A pair of these keeps a cylinder's tool plate from turning, so we need 20,000 a year. Everything is measured from the rod's plate end, with the cylinder retracted.
- Plate: a seat 4.1 mm wide and 1.5 mm deep. An M2 screw comes through its floor and reaches 3.6 mm into the rod.
- Bush: PTFE-lined, 4 mm bore, from 6.4 to 16.4 mm. The plate travels 25 mm away from it, and the bush must stay filled over its full length.
- Behind the bush is a channel at least 5.1 mm wide, which ends at a hollow screw at 46.1 mm. The screw's M4 thread runs right through and takes a mounting bolt from behind.
- Torque on the plate: 0.1 N m, shared by the two rods, 25.5 mm apart.
- Greased, up to 500 mm/s, -20 to +80 °C.

The length follows from the two ends of the stroke. Extended, the bush reaches to 41.4 mm; retracted, a screw stands at 46.1 mm. At 45 mm the rod keeps 3.6 mm beyond the bush and 1.1 mm before the screw. The mounting bolt must end inside the screw, or the rod can strike it.

Each rod takes 100 / 25.5 = 3.9 N across its axis. At full stroke this acts 29.9 mm from the bush's mouth and bends the rod with 19 MPa, which is low, so 303 stainless steel needs no hardening for strength.

Turning is short work: face both ends, chamfer them 0.3 mm so that they enter bush and seat cleanly, and tap one M2. The tap goes 5 mm deep, for 3.8 mm of full thread under the 3.6 mm screw. Centreless grinding then brings the outside to 3.98 mm for the bush.

The part in FreeCAD (millimetres):

```python
"""Guide rod."""

import math
import FreeCAD as App
import Part
from FreeCAD import Vector

M2 = (2, 0.4)
THREAD_LEAD = 0.2
DRILL_POINT = 118
GUIDE_D = 4
ROD_PLAY = 0.02  # off the diameter, for the bush
GUIDE_L = 45
GUIDE_LEAD = 0.3
GUIDE_TAPPED = 5
GUIDE_DRILLED = 6.5


def drill_point(d):
    return d / 2 / math.tan(math.radians(DRILL_POINT / 2))


def tapped_hole(thread, tapped, drilled, lead=THREAD_LEAD):
    """A blind thread from z = 0 downward, with the tap drill's hole below it."""
    r, core = thread[0] / 2, (thread[0] - thread[1]) / 2
    point = drill_point(2 * core)
    countersink = Part.makeCone(r, r + lead, lead, Vector(0, 0, -lead))
    threaded = Part.makeCylinder(r, tapped - lead, Vector(0, 0, -tapped))
    drill = Part.makeCylinder(core, drilled - tapped, Vector(0, 0, -drilled))
    tip = Part.makeCone(0, core, point, Vector(0, 0, -drilled - point))
    return threaded.multiFuse([countersink, drill, tip]).removeSplitter()


rod = Part.makeCylinder((GUIDE_D - ROD_PLAY) / 2, GUIDE_L, Vector(0, 0, -GUIDE_L))
rod = rod.makeChamfer(GUIDE_LEAD, [e for e in rod.Edges if isinstance(e.Curve, Part.Circle)])
rod = rod.cut(tapped_hole(M2, GUIDE_TAPPED, GUIDE_DRILLED)).removeSplitter()

result = rod
Part.show(result)
```
